- Holds the glass of an underwater camera window onto its seal.
- Datum: the window's centre on the housing's flat front face, in mm; the face is 66 x 35, its corners rounded off along |x/33|^3.6 + |z/17.5|^3.6 = 1.
- Glass: 52 x 28 x 5, sunk flush with that face. Behind it a 1.5 mm seal cord, on a 47.5 x 23.5 track, is to be squeezed to 1.15.
- The camera's 166° lens sits 1 mm behind the glass, and looks through an opening of 42 x 18.
- Four M2 countersunk screws at (±29.5, ±5).
- A plastic fairing lies over the edge from 3.5 ahead of the face, and leaves a hole of about 54.4 x 25.4.
- Depth presses the glass inward. The frame's load is 0.05 MPa from inside, about 56 N, plus the seal's push.
- Salt water, scratches, no glare toward the lens. 3,000 a year.

At depth the water does the clamping, so the frame only has to hold 56 N and the seal's push: 14 N a screw from the pressure. The seal is the larger load: at roughly 1 to 4 N per mm of cord, its 133 mm push with 130 to 530 N, which makes up to about 150 N a screw in all. A 2.5 mm flange of 65 x 34 mm, stiffened by the rim, does that: even if the two long sides carried everything over the 59 mm between the screws, they would see about 160 MPa, and 6061-T6 yields at about 276. It stays 1 mm short of the fairing. Its four corners stand up to about 1.2 mm past the housing's rounded face; the screws and the glass lie inside that face, so this costs no hold.

From the flange a 54 x 25 mm rim stands 3 mm forward and fills the hole in the fairing. The opening is 42 x 18 mm, so the frame covers 5 mm of glass all round. A full-depth edge would cut into such a wide view. I therefore step the front out to 49 x 21 mm for 4 mm of depth, which leaves a lip only 1.5 mm thick at the glass.

All of this can be milled from the front in one clamping of 6061-T6 bar; the back is then faced off. Tumbling breaks the edges, and black anodising keeps reflections down.

CAD program (FreeCAD, mm):

```python
"""Window frame. The window's centre on the housing's front face is at (0, 12, 0); y runs aft, into the housing, and z up."""

import FreeCAD as App
import Part
from FreeCAD import Vector

HOUSING_Y = 12
FRAME_RIM, FRAME_Y, WINDOW = (54, 25), 6.5, (42, 18)
FRAME_SCREWS = [(s * 29.5, z) for s in (1, -1) for z in (-5, 5)]


def rounded_slab(y, size, radius, depth):
    """A rounded rectangle across the y axis, from y aft."""
    width, height = size
    slab = Part.makeBox(width, depth, height, Vector(-width / 2, y, -height / 2))
    return slab.makeFillet(radius, [e for e in slab.Edges if e.BoundBox.YLength > depth / 2])


def screw_hole(y, x, z):
    """A countersunk screw hole, from y aft."""
    aft = Vector(0, 1, 0)
    head = Part.makeCone(2.3, 1.1, 1.2, Vector(x, y, z), aft)
    shank = Part.makeCylinder(1.1, 1.8, Vector(x, y + 1.2, z), aft)
    return head.fuse(shank)


FRAME_PLATE, FRAME_FLANGE, FRAME_STEP, FRAME_CORNERS = (65, 34, 10), 2.5, (49, 21, 4), (2.5, 2.2)

flange = HOUSING_Y - FRAME_FLANGE
frame = rounded_slab(flange, FRAME_PLATE[:2], FRAME_PLATE[2], FRAME_FLANGE)
frame = frame.fuse(rounded_slab(FRAME_Y, FRAME_RIM, FRAME_CORNERS[0], flange - FRAME_Y))
frame = frame.cut(rounded_slab(FRAME_Y, FRAME_STEP[:2], FRAME_CORNERS[1], FRAME_STEP[2]))
frame = frame.cut(rounded_slab(FRAME_Y, WINDOW, FRAME_CORNERS[1], HOUSING_Y))
for x, z in FRAME_SCREWS:
    frame = frame.cut(screw_hole(flange, x, z))

result = frame.removeSplitter()
Part.show(result)
```
